In the foot of a palletizing robot, a motor beside the axis drives a hollow reducer through one pair of spur gears. This is the larger gear; cables pass up through its middle.

- Datum: the flat top of the reducer's input sleeve, z = 0, on the axis.
- The sleeve is 150 mm across, with six M8 threads on a 130 mm circle and a centring spigot 93.96 mm in diameter and 6 mm high.
- Pinion: 40 teeth, module 2.5, 20°, axis 180 mm away, teeth from z = 18 to 52.
- Ratio 2.6 to 1.
- A ball bearing, 80 × 100 × 10 mm, steadies the gear on an 80 mm tube, which turns only with the robot. It lies at z = 40 to 50.
- Peak torque 227 N·m either way; 1,170 rpm, in grease.
- The surrounding case has a 280 mm bore.
- 600 a year.

A ratio of 2.6 on 40 teeth gives 104 teeth, 265 mm over the tips, which leaves 7.5 mm to the case. The toothed rim is 30 mm wide, from z = 20 to 50, inside the pinion's width. A 150 mm hub below it reaches down to the sleeve.

The tooth force is 227 / 0.13 = 1,750 N. By Lewis that is 1,750 / (30 × 2.5 × 0.45) = 52 MPa at the root. Strength is easy; at 16 m/s, wear and noise decide. So the gear is 16MnCr5, turned, hobbed and case-hardened. The bores are ground next, and the flanks are ground from them, which removes the hardening distortion.

A 94 mm bore centres on the spigot. Above it, a 99.97 mm seat grips the bearing's outer ring, with the step at z = 40 as its shoulder. Six 9 mm holes take the screws straight through.

CAD program (FreeCAD, mm):

```python
"""Centre gear."""

import math

import FreeCAD as App
import Part
from FreeCAD import Vector

CLEAR = {8: 9}
CUP_GRIP = 0.03  # N7
CHAMFER = 0.8

GEAR_MODULE = 2.5
GEAR_TEETH = 104
BACKLASH = 0.05
GEAR_SCREWS = (130, 6, 8)  # ring diameter, count, thread

# Steps (diameter, from, to) along z
OUTSIDE = [(150, 0, 20), (GEAR_MODULE * (GEAR_TEETH + 2), 20, 50)]
INSIDE = [(94, 0, 40), (100 - CUP_GRIP, 40, 50)]
HUB_FILLET = 0.8


def polar(r, angle, z=0):
    return Vector(r * math.cos(math.radians(angle)), r * math.sin(math.radians(angle)), z)


def ring(d, count, z=0):
    return [polar(d / 2, 360 * k / count, z) for k in range(count)]


def turned():
    """The blank, with its chamfers and the fillet at the hub, revolved about z."""
    (hub_d, bottom, shoulder), (rim_d, _, top) = OUTSIDE
    (bore_d, _, seat), (cup_d, _, _) = INSIDE
    hub, rim, bore, cup = hub_d / 2, rim_d / 2, bore_d / 2, cup_d / 2
    c, f = CHAMFER, HUB_FILLET

    fillet_start = Vector(hub, 0, shoulder - f)
    fillet_end = Vector(hub + f, 0, shoulder)
    bend = f * (1 - math.sqrt(0.5))
    fillet_middle = Vector(hub + bend, 0, shoulder - bend)

    corners = [
        fillet_end,
        Vector(rim - c, 0, shoulder),
        Vector(rim, 0, shoulder + c),
        Vector(rim, 0, top - c),
        Vector(rim - c, 0, top),
        Vector(cup + c, 0, top),
        Vector(cup, 0, top - c),
        Vector(cup, 0, seat),
        Vector(bore + c, 0, seat),
        Vector(bore, 0, seat - c),
        Vector(bore, 0, bottom + c),
        Vector(bore + c, 0, bottom),
        Vector(hub - c, 0, bottom),
        Vector(hub, 0, bottom + c),
        fillet_start,
    ]
    edges = [Part.LineSegment(a, b).toShape() for a, b in zip(corners, corners[1:])]
    edges.append(Part.Arc(fillet_start, fillet_middle, fillet_end).toShape())
    return Part.Face(Part.Wire(edges)).revolve(Vector(0, 0, 0), Vector(0, 0, 1), 360)


def tooth_gaps(teeth, z0, z1, module=GEAR_MODULE):
    """The gaps of an involute spur gear, 20 degrees, with a tooth on +x."""
    pitch = module * teeth / 2
    base, root, tip = pitch * math.cos(math.radians(20)), pitch - 1.25 * module, pitch + 1.1 * module

    def flank(r, side):
        involute = [math.tan(a) - a for a in (math.acos(min(base / r, 1)), math.radians(20))]
        half = (math.pi * module / 2 + BACKLASH) / 2 / pitch + involute[0] - involute[1]
        return polar(r, side * math.degrees(half), z0)

    def spline(points):
        curve = Part.BSplineCurve()
        curve.interpolate(points)
        return curve.toShape()

    radii = [root + (tip - root) * k / 6 for k in range(7)]
    right = [flank(r, -1) for r in radii]
    left = [flank(r, 1) for r in reversed(radii)]
    gap = Part.Wire([
        spline(right),
        Part.LineSegment(right[-1], left[0]).toShape(),
        spline(left),
        Part.LineSegment(left[-1], right[0]).toShape(),
    ])
    one = Part.Face(gap).extrude(Vector(0, 0, z1 - z0))
    return [one.rotated(Vector(0, 0, 0), Vector(0, 0, 1), 360 * (k + 0.5) / teeth) for k in range(teeth)]


screw_ring, screw_count, screw_size = GEAR_SCREWS
gear_holes = [
    Part.makeCylinder(CLEAR[screw_size] / 2, 52, place)
    for place in ring(screw_ring, screw_count, -1)
]

gear = turned().cut(gear_holes)
gear = gear.cut(tooth_gaps(GEAR_TEETH, *OUTSIDE[1][1:]))

result = gear
Part.show(result)
```
